A drone's video transmitter, 44 × 37.8 × 14.4 mm and 46 g with its camera, needs a holder inside the frame. It must go in and out by hand and be cushioned in crashes.

Measure from the frame's centre, heights from the lower deck's top face. Four pillars stand at (±11, ±31.1). They are 5 mm across, with 5.6 mm ends; the lower ends finish in a shoulder at 9.5 mm, and the upper ends are 6.5 mm long. The upper deck's underside is at 35 mm and goes on last. Circuit boards, 36 mm square, fill the middle up to 16 mm.

A 15 mm battery strap crosses directly under the upper deck at mid-length. Ducts occupy 45 mm round the axes (±58.5, ±46.5).

The transmitter lies lengthwise, has plugs at both ends, and runs hot. We build 2,000 a year; our printers take rigid filament only.

Crash cushioning and a screwless grip both call for a soft material, so this is TPU, and with rigid-only printers it is injection moulded.

Four closed sleeves slide down the pillars and stand on the lower shoulders. Each bore has three flats on a 4.8 mm circle, 0.2 mm tight on the 5 mm waist. Between the flats it is 5.8 mm wide, so the wall bends, rather than stretches, over the 5.6 mm ends.

The bay gives the transmitter 0.1 mm all round. Its floor is 1.2 mm thick, with its underside 17.6 mm above the lower deck, clear of the boards. Above the transmitter 1.8 mm stays free for the strap, and the side rails are cut down to match. Four barbs reach 0.6 mm over its edges and press it down by 0.2 mm.

Both ends are open 35 mm wide above a 2.5 mm sill. Side windows of 28 × 8 mm and two floor openings let air through. The walls are 1.6 mm at the floor and thin upward with the draft, because the ducts leave little more at the corners.

CAD program (CadQuery, mm):

```python
"""Video unit base. A cradle whose sleeves grip the waists of the four middle pillars and stand on their lower shoulders; the top plate is its lid.

The part's z = 0 is the underside of the bay's floor, 17.6 mm above the lower deck's top face; the levels BOTTOM_Z to SHOULDER_Z count from the ground under the frame's screw heads."""

import cadquery as cq
from math import cos, pi, radians, tan

MOTOR_X, MOTOR_Y = 58.5, 46.5
SWEEP = 18  # of each arm, from the crosswise direction
DECK_T = 2
ARM_T = 3
LONG_PILLAR = 35
PILLAR_END_D, PILLAR_WAIST_D = 5.6, 5
KNURL_L = 6.5
PILLAR_CONE = 1
MID_X = 11
MID_Y = MOTOR_Y - (MOTOR_X - MID_X) * tan(radians(SWEEP))  # on the arms' centre lines
SLEEVE_BORE, SLEEVE_FLATS = PILLAR_WAIST_D - 0.2, 3  # between the flats: 0.2 tight on a waist, 0.8 on a knurl
SLEEVE_RELIEF = PILLAR_END_D + 0.2  # the rest of the bore clears a knurl
SLEEVE_MOUTH, SLEEVE_LEAD_IN = PILLAR_END_D, PILLAR_CONE  # the mouth has the shape of a pillar's shoulder
BASE_DRAFT = 0.5
UNIT_L, UNIT_W, UNIT_H = 44, 37.8, 14.4
UNIT_PLAY, STRAP_ROOM = 0.1, 1.8  # the battery strap passes straight between the top plate and the unit and rails
BAY_L, BAY_W, BAY_H = UNIT_L + 2 * UNIT_PLAY, UNIT_W + 2 * UNIT_PLAY, UNIT_H + STRAP_ROOM
BAY_WALL, BAY_OUTER_R = 1.6, 3
BAY_FLOOR, BAY_R, BAY_LEAD_IN = 1.2, 0.8, 0.5
BAY_WINDOW_L, BAY_WINDOW_H, BAY_RAIL, BAY_WINDOW_CHAMFER = 28, 8, 2, 1.5
BAY_RAIL_L = 32  # between the corner posts, which bear under the top plate
BAY_PORT_W, BAY_SILL = 35, 2.5  # both ends are open for the unit's plugs, out to the antenna sockets at its corners
BARB_L, BARB_OVER, BARB_LAND, BARB_NIP = 4, 0.6, 0.4, 0.2  # one on each post, which presses the unit onto the floor
BAY_VENT_W, BAY_VENT_L, BAY_RIB = 29, 16, 4
BAY_SLEEVE_D, BAY_WEB_T, BAY_WEB_DROP, BAY_WEB_Y = 7.6, 3, 3, 20  # the webs reach in under the unit's ends
BUTTON_H = 1.65
BOTTOM_Z = BUTTON_H  # the frame stands on its screw heads
ARM_Z = BOTTOM_Z + DECK_T
DUCT_Z = ARM_Z + ARM_T
TOP_Z = ARM_Z + LONG_PILLAR
BAY_Z = TOP_Z - BAY_H - BAY_FLOOR
SHOULDER_Z = DUCT_Z + KNURL_L  # of the short pillars' lower ends, on which the cradle's sleeves stand
QUARTERS = [(1, 1), (-1, 1), (-1, -1), (1, -1)]  # front right, front left, rear left, rear right
MID_PILLARS = [(sx * MID_X, sy * MID_Y) for sx, sy in QUARTERS]
STANDING = (True, True, False)


def sleeve_bore(length):
    """The room in a sleeve, from its mouth upward, with one flat toward -x; it has its nominal size half way."""
    flare = length / 2 * tan(radians(BASE_DRAFT))
    outline = (
        cq.Sketch()
        .circle(SLEEVE_RELIEF / 2 + flare)
        .regularPolygon((SLEEVE_BORE / 2 + flare) / cos(pi / SLEEVE_FLATS), SLEEVE_FLATS, mode="i")
        .clean()
    )
    mouth = cq.Solid.makeCone(SLEEVE_MOUTH / 2, SLEEVE_BORE / 2, SLEEVE_LEAD_IN)
    return (
        cq.Workplane("XY")
        .placeSketch(outline)
        .extrude(length, taper=BASE_DRAFT)
        .union(cq.Workplane(obj=mouth))
        .rotate((0, 0, 0), (0, 0, 1), -90)
    )


def sleeve_mouths(places, z):
    """The sleeves' lower ends, each turned so that a flat of its bore lies toward the middle."""
    return [cq.Location((x, y, z), (0, 0, 1), 0 if x > 0 else 180) for x, y in places]


def bay_window():
    """The outline of the cradle's side windows, on its middle plane."""
    outline = cq.Sketch().rect(BAY_WINDOW_L, BAY_WINDOW_H).vertices().chamfer(BAY_WINDOW_CHAMFER)
    middle = (0, 0, BAY_FLOOR + UNIT_H - BAY_RAIL - BAY_WINDOW_H / 2)
    return cq.Workplane("YZ", origin=middle).placeSketch(outline)


height, sill, drop, lean = BAY_FLOOR + BAY_H, BAY_FLOOR + BAY_SILL, BAY_Z - SHOULDER_Z, tan(radians(BASE_DRAFT))
sleeve_r, barb_x, barb_z = BAY_SLEEVE_D / 2, UNIT_W / 2 - BARB_OVER, BAY_FLOOR + UNIT_H - BARB_NIP
mouth_x = BAY_W / 2 + BAY_H * lean + BAY_LEAD_IN

outside = cq.Sketch().rect(BAY_W + 2 * BAY_WALL, BAY_L + 2 * BAY_WALL).vertices().fillet(BAY_OUTER_R)
base = cq.Workplane("XY").placeSketch(outside).extrude(height, taper=BASE_DRAFT)

for plane, rise in (
    (cq.Workplane("XY"), sill),
    (cq.Workplane("XY").workplane(invert=True), BAY_WEB_DROP),
):
    webs = (
        plane.rarray(2 * MID_X, MID_Y + BAY_WEB_Y, 2, 2)
        .rect(BAY_WEB_T, MID_Y - BAY_WEB_Y)
        .extrude(rise, taper=BASE_DRAFT)
    )
    base = base.union(webs)

inside = cq.Sketch().rect(BAY_W, BAY_L).vertices().fillet(BAY_R)
base = base.cut(
    cq.Workplane("XY", origin=(0, 0, BAY_FLOOR)).placeSketch(inside).extrude(BAY_H, taper=-BASE_DRAFT)
)
rim = base.faces(">Z").val().innerWires()[0]
base = base.newObject(rim.Edges()).chamfer(BAY_LEAD_IN)

ports = cq.Workplane("XY", origin=(0, 0, sill)).rect(BAY_PORT_W, 2 * MID_Y).extrude(height, taper=-BASE_DRAFT)
strap = cq.Workplane("XY", origin=(0, 0, BAY_FLOOR + UNIT_H)).box(
    2 * BAY_W, BAY_RAIL_L, STRAP_ROOM, centered=STANDING
)
base = base.cut(ports).cut(strap).cut(bay_window().extrude(BAY_W, both=True))

barbs = (
    cq.Workplane("XZ")
    .workplane(offset=(BAY_RAIL_L + BARB_L) / 2)
    .polyline([(barb_x, barb_z), (mouth_x, barb_z), (mouth_x, height), (barb_x, barb_z + BARB_LAND)])
    .close()
    .extrude(BARB_L / 2, both=True)
    .mirror("YZ", union=True)
    .mirror("XZ", union=True)
)
base = base.union(barbs)

vents = (  # cooling air
    cq.Workplane("XY")
    .pushPoints([(0, -(BAY_VENT_L + BAY_RIB) / 2), (0, (BAY_VENT_L + BAY_RIB) / 2)])
    .box(BAY_VENT_W, BAY_VENT_L, BAY_FLOOR, centered=STANDING)
    .edges("|Z")
    .fillet(BAY_OUTER_R)
)
base = base.cut(vents)

sleeve = (
    cq.Workplane("XZ")
    .polyline(
        [
            (0, -drop),
            (sleeve_r - drop * lean, -drop),
            (sleeve_r, 0),
            (sleeve_r - sill * lean, sill),
            (0, sill),
        ]
    )
    .close()
    .revolve(360, (0, 0), (0, 1))
)
for x, y in MID_PILLARS:
    base = base.union(sleeve.translate((x, y, 0)))

bore = sleeve_bore(drop + sill).val()
for mouth in sleeve_mouths(MID_PILLARS, -drop):
    base = base.cut(cq.Workplane(obj=bore.moved(mouth)))

result = base
```
